A balancing arm keeps its tool level through two rods that meet at the elbow. A pair of plates, one each side, links them; design the one on the operator's side. Datum: the elbow pin's axis, seen with the tool to the left.

- Elbow pin at 0, 0 and the lower rod's pin 140 mm left, 50 mm down. Both are 25 mm pins turning in flanged bushes, 28 mm outside, with 1.5 mm flanges on the outer face.
- Upper rod's pin 96 mm straight down. It sits in a pressed-in spacer with a 25 mm pilot and ends in a cap 32 mm across and 5 mm thick.
- Across the arm, the space is from 34 to 46 mm off the middle plane, between a rotating eye and a rotating strap.
- Each rod carries up to 6 kN, shared by both plates.
- Indoors; 100 a year.

Only 12 mm is free between eye and strap. Take off the 1.5 mm bush flange and 0.25 mm of play on each side, and 10 mm is left for the plate.

The three pins give a triangle, and I draw the outline 26 mm outside it. That leaves 12 mm of metal round each 28 mm bush, plenty for the 3 kN of one rod. The elbow pin takes the force of both rods, at most 6 kN a plate, and that is still only 25 MPa on the 240 mm² beside its bush. The full web between the holes keeps the triangle stiff, which is what keeps the tool level.

The upper rod's cap is 5 mm thick and would foul the strap, so it sinks into a recess 33 mm across and 4 mm deep. It then stands out 1 mm, less than the bush flanges.

The outline is laser-cut from S355. Rolled plate isn't true enough for 0.25 mm of play, so it is faced to thickness, and the three seats are bored in position.

CAD program (OpenSCAD, mm):

```openscad
// Near elbow plate.

$fn = 96;

LEVEL_DROP = 96;  // upper rod's pin, under the elbow pin
LEVEL_OUT = [-140, -50];  // lower rod's pin, from the elbow pin
EDGE = 0.5;  // lead-in of the bushes' bores
PIN_D = 25;
PIN_HEAD = 4;
PLAIN_D = 28;
PIN_RECESS = 33;
ELBOW_T = 10;
ELBOW_R = 26;
eps = 0.01;

// A hole from the origin, down z.
module hole(d, depth) {
    translate([0, 0, -depth])
        cylinder(d = d, h = depth + eps);
}

module lead_in(d, edge = EDGE) {
    translate([0, 0, -edge - 0.1])
        cylinder(r1 = d / 2 - 0.1, r2 = d / 2 + edge + eps, h = edge + 0.1 + eps);
}

module seat(d, depth) {
    hole(d, depth);
    lead_in(d);
}

// Side -1 is the mirrored plate.
function elbow_corners(side) =
    [[0, 0], [LEVEL_OUT[0], side * LEVEL_OUT[1]], [0, -side * LEVEL_DROP]];

module plate(side) {
    corners = elbow_corners(side);
    difference() {
        linear_extrude(ELBOW_T)
            offset(r = ELBOW_R)
                polygon(corners);
        for (i = [0, 1])
            translate([corners[i][0], corners[i][1], ELBOW_T])
                seat(PLAIN_D, ELBOW_T + eps);
        translate([corners[2][0], corners[2][1], ELBOW_T])
            hole(PIN_RECESS, PIN_HEAD);
        translate([corners[2][0], corners[2][1], ELBOW_T - PIN_HEAD])
            hole(PIN_D, ELBOW_T);
    }
}

side = 1;

plate(side);
```
